The end wall of a freezer rack, 1 mm 304 sheet, has a free vertical front edge that gets knocks of about 30 N and needs stiffening from outside, because the shop can't fold the edge flat on itself. Taking the wall's front lower corner as datum, the wall is 167.5 mm high, and a folding handle of 4 mm wire has its front leg centred 8 mm behind the edge, 1.4 mm clear of the wall, and swings from hanging to upright about a pivot 93 mm up, with its bar 29 mm from the pivot; the part should stop the leg in both positions and keep clear of a clip that starts 13.5 mm behind the edge. Inside, a shelf with its top 111.9 mm up has a 12 mm deep flange against the wall, which is spot-welded through the part 7 mm below the shelf's top. The yearly need is 4,000, for use from -80 to 121 °C.

A second layer welded to the wall does the work of a hem. A flat band of the same 1 mm 304 sheet needs no other stock and no bend: it is laser cut and tumbled.

Its thickness also suits the handle. With 1.4 mm under the wire, 1 mm of strip leaves 0.4 mm, so the leg hangs free and touches less than a degree beyond either end of its swing.

The band is 11 mm wide. It covers the leg, which lies 6 to 10 mm behind the edge, and leaves 2.5 mm to the clip. It runs from 34 to 162 mm up, well past the handle's reach of 62 to 124 mm. The corners are rounded to 1 mm for gloves. Three spot welds hold the band. The shallow dent on the centre line, 104.9 mm up, is the electrode's mark from the one that also takes in the shelf's flange; the other two are made against a flat electrode and leave no dent.

CAD program (OpenSCAD, mm):

```openscad
// Edge strip. x = 0 is its centre line, 5.5 behind the wall's front edge; y is the height above
// the wall's lower edge; z = 0 is the strip's outer face, and the wall's outer face is at z = -1.

$fn = 96;

SHEET = 0.5;  // thickness of the case
WALL = 1;  // thickness of its end walls
ROWS = 3;
ROW_PITCH = 55.7;
CORNER_R = 1;  // free corners
STRIP_W = 11;
STRIP_FROM = 34;
STRIP_TO = 162;
WELD_DROP = 7;
DENT_D = 3;
DENT_DEPTH = 0.1;
SHELF_Z = [for (i = [1 : ROWS - 1]) i * ROW_PITCH + SHEET];
WELD_Z = SHELF_Z[len(SHELF_Z) - 1] - WELD_DROP;
eps = 0.01;

module strip() {
    difference() {
        translate([0, 0, -WALL])
            linear_extrude(height = WALL)
                offset(r = CORNER_R)
                    offset(delta = -CORNER_R)
                        translate([-STRIP_W / 2, STRIP_FROM])
                            square([STRIP_W, STRIP_TO - STRIP_FROM]);
        translate([0, WELD_Z, -DENT_DEPTH])
            cylinder(d = DENT_D, h = DENT_DEPTH + eps);
    }
}

strip();
```
